In the left wing of our drone, the aileron servo hangs from a removable cover in the upper skin. Design what the cover is screwed to.

Datum: x forward, y left, z up.
- Ribs: faces at y 921 and 985. Rear web: face at x -15.5. Spar cap: edge at x 29.
- Upper skin, inside, at y 953: z 221.7 at x 27, 221.1 at x 7, 218.5 at x -13. It falls by 0.01 to 0.015 per mm outboard.
- Cover: 39 x 60 mm, corner radius 3, centred on x 7, y 953, with its flat underside at z 216.4. Four 2.2 mm tapping screws on 30 x 51 mm reach 5.2 mm below that.
- The servo and its posts, which must pass through from above, fill x -8.8 to 23.8 and y 933.5 to 968.

The pushrod pulls with 17.5 N along x, at z 185.4. Rain and sun reach the cover. 60 a year.

Screws must hold in it repeatedly and its top must follow a curved skin, so I print it in PA12 from powder; 60 a year doesn't pay for a mould.

The frame fills the bay between ribs, web and spar cap, 44.2 x 63.8 mm, and is bonded to the ribs and the skin. Its top follows the skin's inside. A pocket of 39.6 x 60.6 mm, with its floor at z 216.4, takes the cover with 0.3 mm all round.

The opening in the middle is 35.5 x 40 mm, so the servo and its posts pass with 0.5 mm at the tightest side. That leaves pads nearly 12 mm long at both ends, where the four screws go. The pads are 7 mm deep, more than the screws' 5.2 mm, with 1.7 mm pilot holes.

The pushrod's pull acts 31 mm under the seat: 17.5 x 31 / 30 / 2 = 9 N on each of two screws, which is little.

CAD program (CadQuery, mm):

```python
"""Left servo frame."""

import math
import cadquery as cq

BOND = 0.18  # epoxy line under a skin
PLAY = 0.2  # on the width of a slot or socket
GAP = 0.3  # round a cover or a fitting in its opening
PLY = 3
SMALL_PILOT = 1.7
SPAN, WING_Z, LEADING_X = 2430, 200, 78
ROOT_CHORD, ROOT_UPPER, TIP_CHORD = 200, 28.5, 140
WING_WALL = 1
RIB_INSET, TRAILING_SEAM = WING_WALL + BOND, 0.08
AEROFOIL = [(0, 0), (0.004, 0.115), (0.015, 0.235), (0.04, 0.4), (0.08, 0.58), (0.14, 0.765), (0.22, 0.915),
            (0.33, 1), (0.45, 0.965), (0.58, 0.84), (0.72, 0.625), (0.86, 0.345), (1, 0)]
RIBS_Y = (530, 680, 824, 918, 985, 1157)
WEB_X = 33
REAR_WEB_X = -17
CAP_WIDTH = 8
AILERON_X = -35
AILERON_Z = 205.4
AILERON_SERVO_Y = 966
BOOM_Y = 365
BOOM_WIDTH = 40
PANEL_ROOT_Y = BOOM_Y + BOOM_WIDTH / 2 + BOND
COVER_AT, COVER, COVER_SCREWS, COVER_WELL = (42, -13), (39, 60), (30, 51), (35.5, 40)
WING_COVER_SEAT = 11


def wing_sizes(y):
    """Chord and upper height of the outer wing at y; inside its skins it is a cone, on which a flat sheet lies."""
    chord = ROOT_CHORD + (TIP_CHORD - ROOT_CHORD) * (y - PANEL_ROOT_Y) / (SPAN / 2 - PANEL_ROOT_Y)
    return chord, WING_WALL + (ROOT_UPPER - WING_WALL) * (chord - WING_WALL) / (ROOT_CHORD - WING_WALL)


def wing_arc(y, inset=0.0):
    """The aerofoil's upper line at y, from the leading edge back, inset under the outer skin."""
    chord, upper = wing_sizes(y)
    high = upper - WING_WALL
    steps = [math.sqrt(row[0]) for row in AEROFOIL]
    points = [
        cq.Vector(
            LEADING_X - WING_WALL - share * (chord - WING_WALL),
            y,
            WING_Z + high * height + TRAILING_SEAM / 2 * share,
        )
        for share, height in AEROFOIL
    ]
    inner = cq.Edge.makeSpline(points, parameters=steps)
    normals = [inner.tangentAt(step, mode="parameter").cross(cq.Vector(0, -1, 0)) for step in steps]
    normals[0] = cq.Vector(1, 0, 0)
    return cq.Edge.makeSpline([p + n * (WING_WALL - inset) for p, n in zip(points, normals)], parameters=steps)


def wing_section(y, inset=0.0):
    """The upper half of the aerofoil's outline at y, closed along the chord."""
    upper = wing_arc(y, inset)
    return cq.Wire.assembleEdges([upper, cq.Edge.makeLine(upper.endPoint(), upper.startPoint())])


def wing_body(y0, y1, inset=0.0):
    """The upper half of a short length of the outer wing."""
    return cq.Workplane(obj=cq.Solid.makeLoft([wing_section(y, inset) for y in (y0, y1)], True))


COVER_PLACE = (AILERON_X + COVER_AT[0], AILERON_SERVO_Y + COVER_AT[1])


def make_left_servo_frame():
    """Bonded between two ribs under the upper skin; the cover is screwed to it."""
    y0, y1, seat = RIBS_Y[3] + PLY, RIBS_Y[4], AILERON_Z + WING_COVER_SEAT
    x0, x1 = REAR_WEB_X + PLY / 2 + PLAY / 2, WEB_X - CAP_WIDTH / 2 - PLAY
    base = cq.Workplane("XY", origin=(*COVER_PLACE, seat - 7))

    well = base.rect(*COVER_WELL).extrude(20).edges("|Z").fillet(1)
    pilots = base.rect(*COVER_SCREWS, forConstruction=True).vertices().circle(SMALL_PILOT / 2).extrude(20)
    recess = (
        cq.Workplane("XY", origin=(*COVER_PLACE, seat))
        .rect(COVER[0] + 2 * GAP, COVER[1] + 2 * GAP)
        .extrude(20)
        .edges("|Z")
        .fillet(3 + GAP)
    )
    return (
        cq.Workplane("XY", origin=(x0, y0 + PLAY / 2, seat - 7))
        .box(x1 - x0, y1 - y0 - PLAY, 20, centered=False)
        .intersect(wing_body(y0 - 1, y1 + 1, RIB_INSET))
        .cut(well)
        .cut(pilots)
        .cut(recess)
    )


result = make_left_servo_frame()
```
